One side wall of the bay in which a wheelchair's drop-down support moves. The same piece serves the front and rear bays; holes not used are plugged. Millimetres: x from the axle towards the end wall, z from the floor.

- Inner face 21 from the bay's middle.
- End wall: inner face x 180, with a 0.5 gasket squeezed to 0.4. M6 screws from outside, 41 from the middle, z 235, 330, 425.
- Crank shaft at x 99, z 344.3, in a bush of 18 outside; up to 3.7 kN.
- Posts with M6 screws at (125.6, 140.9), (125.6, 235.9), (80, 152), (108.1, 302.1), (120, 455).
- Spring anchor, M6 stud: (99, 156.3).
- Proximity switch M8x1, set by its thread: (99, 389.3).
- Seals: floor foam z 114 to 138; lid's underside z 480 with 3 of foam; a cross wall at x 55 with 3 of foam.
- Wet on one face. 200 a year.

The bush sets the thickness. 3,700 N on an 18 mm hole in 3 mm S355 is 3,700/(18 × 3) = 69 MPa, so 3 mm is enough and still bends easily.

One flange is all the end wall needs. It reaches 53 mm from the middle, which gives the screws 12 mm of sheet outside their line. They come from outside, so self-clinching M6 nuts sit in the flange.

The edges make the seals. The lower edge stands 8 mm deep in the floor's foam, at z 130. The upper one ends at 478 and the free end at x 57, so each squeezes its 3 mm foam to 2.

The post holes are 6.1 mm, for M6 screws. The bush's hole is reamed to H7, as the bush is pressed in. The shaft goes through both its bearings before the post screws are tightened, and so lines them up. The switch's hole has a fine thread, so turning the switch sets its gap and a lock nut keeps it. Powder coating protects the wet face. Every hole and thread is plugged for it, as a coat of 0.08 mm would narrow a post hole to 5.94 mm, too tight for an M6 screw.

The model, in CadQuery:

```python
"""Plain cheek, as it stands in the rear bay. x points forward from the axle, so the brief's x are negative here; y = 0 is the bay's middle, z = 0 the floor."""

import math
import cadquery as cq

CLINCH = {4: (5.4, 1.4, 7.9, 2), 5: (6.4, 1.4, 8.7, 2), 6: (8.75, 1.4, 11.1, 4.1), 8: (10.5, 1.4, 12.7, 5.5)}  # self-clinching nuts, type S: hole, shank's length, diameter, height
LEG_PINS, LINK_L, LINK_LEAN, LINK_ROD = [(-174, 335), (-174, 430)], 200, 14, 78
CRANK_X = -99
CRANK_L = 45
CRANK_R = 17
CRANK_SWING = 120
ROD_L = 90
PLAIN_BUSH = (16, 18, 24, 12, 1)
KEEPER_T = 4
KEEPER_PAD = 1
MAGNET_L = 22
STOP_AT = 29
STOP_D = 30
TIE_AT = (-120, 455)
FRONT_PIVOT = (-80, 152)
CHEEK_T, CHEEK_Z, CHEEK_FLANGE, CHEEK_SCREW_Y, CHEEK_SCREWS = 3, 130, 53, 41, (235, 330, 425)
FLANGE_GAP = 0.4
SPRING_DROP = 188
TUB_T = 4
TUB_X = 184
TUB_TOP = 478
FOAM_GAP = 2
BAY_Y = 21


def polar(r, angle, about=(0, 0)):
    return (about[0] + r * math.cos(math.radians(angle)), about[1] + r * math.sin(math.radians(angle)))


LINK_PIVOTS = [polar(LINK_L, LINK_LEAN - 90, pin) for pin in LEG_PINS]
ROD_PIN = polar(LINK_ROD, 90 + LINK_LEAN, LINK_PIVOTS[1])
KNEE = (CRANK_X, ROD_PIN[1] + math.sqrt(ROD_L**2 - (CRANK_X - ROD_PIN[0]) ** 2))
CRANK_AT = (CRANK_X, KNEE[1] - CRANK_L)
STOP_POST = polar(CRANK_R + STOP_D / 2, 180 + CRANK_SWING, polar(STOP_AT, 90 + CRANK_SWING, CRANK_AT))
SPRING_ANCHOR = (CRANK_X, CRANK_AT[1] - SPRING_DROP)
CHEEK_Y = BAY_Y + CHEEK_T
BAY_BACK = CRANK_X + CRANK_R + KEEPER_PAD + KEEPER_T + MAGNET_L
BAY_POSTS = [*LINK_PIVOTS, FRONT_PIVOT, STOP_POST, TIE_AT]

x = TUB_T - TUB_X + FLANGE_GAP  # the flange's outer face
front = BAY_BACK - FOAM_GAP
bend = 2 * CHEEK_T  # outer radius; the inner one is CHEEK_T

# The bent sheet
cheek = (
    cq.Workplane("XY", origin=(0, 0, CHEEK_Z))
    .moveTo(x, -CHEEK_FLANGE)
    .lineTo(x, -BAY_Y - bend)
    .tangentArcPoint((bend, bend))
    .lineTo(front, -BAY_Y)
    .lineTo(front, -CHEEK_Y)
    .lineTo(x + bend, -CHEEK_Y)
    .tangentArcPoint((-CHEEK_T, -CHEEK_T))
    .lineTo(x + CHEEK_T, -CHEEK_FLANGE)
    .close()
    .extrude(TUB_TOP - CHEEK_Z)
)

# Holes in the wall: posts, spring anchor, crank's bush, knee
wall = cq.Workplane("XZ", origin=(0, -CHEEK_Y, 0))
for places, d in (
    (BAY_POSTS, 6.1),
    ([SPRING_ANCHOR], 6.4),
    ([CRANK_AT], PLAIN_BUSH[1]),
    ([KNEE], 8),
):
    cheek = cheek.copyWorkplane(wall).pushPoints(places).hole(d)

# Holes for the self-clinching nuts in the flange
result = (
    cheek.copyWorkplane(cq.Workplane("YZ", origin=(x + CHEEK_T, 0, 0)))
    .pushPoints([(-CHEEK_SCREW_Y, z) for z in CHEEK_SCREWS])
    .hole(CLINCH[6][0])
)
```
